- For lifting a drone's battery, 7.3 kg, straight out of its cradle with one gloved hand, many times a day.
- Datum: the centre of the battery's lid, on its top face; x forward, y sideways, z up.
- Lid: 108 mm in x and 180 mm in y. It has 4.5 mm holes at x = -8, y = ±74, for screws from inside.
- A well for the fingers is sunk 22 mm into the lid, from x = -24 to 36 and y = -50 to 50.
- Keep free: a button panel from x = -45 to -27, and corner guards that start 24 mm from the lid's middle in x.
- Load: 150 N upward, which is twice the weight, for a jerk.
- Rain, sun, crop chemicals on gloves.
- 4,000 a year.

A gloved hand needs about 30 mm under the bar. The well gives 22, so the handle only has to stand 10 mm clear of the lid, and its top is just 19 mm up. A low bar like this catches on nothing.

It is 172 mm long and 24 mm wide, from x = -20 to 4, which stays off the button panel and leaves 32 mm of open well in front for the fingers. The underside is cut away over about 123 mm at the lid and 108 mm at the top of the gap.

I mould it in PA6-GF30 as a channel with 2.8 mm walls, open below, because a solid bar would sink and warp. With 150 N from a hand 80 mm wide, the bar sees 4 N m and about 40 MPa, which the glass-filled nylon carries.

Bosses of 8.4 mm at y = ±74 take 4.2 mm tapping screws from under the lid, so no screw shows on top. The lid's 4.5 mm holes leave a gap round the screws, and past plain heads, rain that creeps under the handle's feet would get through it to the cells. So each screw has a sealing washer, 12 mm across with a bonded EPDM face, under its head, inside the lid. The washer takes up about 1.5 mm and the lid 2.2, so a 16 mm screw still reaches 12 mm into its boss.

The model, in FreeCAD:

```python
"""Battery handle."""

import math
import FreeCAD as App
import Part
from FreeCAD import Vector

PILOT = {2.2: 1.7, 2.9: 2.3, 3.5: 2.7, 4.2: 3.3}  # pilot holes of tapping screws


def cos(degrees):
    return math.cos(math.radians(degrees))


def tan(degrees):
    return math.tan(math.radians(degrees))


GRIP_H = 19
GRIP_SCREWS = [(-8, 74), (-8, -74)]  # from inside the lid, each with a sealing washer under its head

x, span = GRIP_SCREWS[0][0], 86


def outline(z, grow=0):
    """The rounded plan of the handle at height z, each side moved outward by grow."""
    x0, x1 = x - 12 - grow, x + 12 + grow
    y0, y1 = -span - grow, span + grow
    r = 6 + grow
    m = r * (1 - cos(45))

    def line(a, b):
        return Part.LineSegment(Vector(*a, z), Vector(*b, z)).toShape()

    def arc(a, b, c):
        return Part.Arc(Vector(*a, z), Vector(*b, z), Vector(*c, z)).toShape()

    return Part.Wire([
        line((x1, y0 + r), (x1, y1 - r)),
        arc((x1, y1 - r), (x1 - m, y1 - m), (x1 - r, y1)),
        line((x1 - r, y1), (x0 + r, y1)),
        arc((x0 + r, y1), (x0 + m, y1 - m), (x0, y1 - r)),
        line((x0, y1 - r), (x0, y0 + r)),
        arc((x0, y0 + r), (x0 + m, y0 + m), (x0 + r, y0)),
        line((x0 + r, y0), (x1 - r, y0)),
        arc((x1 - r, y0), (x1 - m, y0 + m), (x1, y0 + r)),
    ])


def pegs(spots, d, z0, z1, draft=0.5):
    """Round bosses or core pins, d across at z0."""
    h = z1 - z0
    return [Part.makeCone(d / 2, d / 2 - h * tan(draft), h, Vector(px, py, z0)) for px, py in spots]


handle = Part.makeLoft([outline(z, g) for z, g in ((0, 0), (GRIP_H - 2, -0.4), (GRIP_H, -2.2))], True, True)

# hollow, open at the bottom
depth = GRIP_H - 2.8
hollow = Part.makeLoft([outline(0, -2.8), outline(depth, -2.8 - depth * tan(1.2))], True, True)
handle = handle.cut(hollow)

# opening for the fingers, across both long walls
corners = [(-62, -1), (62, -1), (54, 10), (-54, 10)]
profile = Part.makePolygon([Vector(x - 20, y, z) for y, z in corners + corners[:1]])
opening = Part.Face(profile).extrude(Vector(40, 0, 0))
upper = [e for e in opening.Edges if abs(e.CenterOfMass.z - 10) < 0.01 and abs(e.Length - 40) < 0.01]
handle = handle.cut(opening.makeFillet(4, upper))

# screw bosses and their pilot holes
handle = handle.multiFuse(pegs(GRIP_SCREWS, 8.4, 0, GRIP_H - 2.8, -0.5)).removeSplitter()
for pin in pegs(GRIP_SCREWS, PILOT[4.2], 0, GRIP_H - 3, 0.5):
    handle = handle.cut(pin)

result = handle
Part.show(result)
```
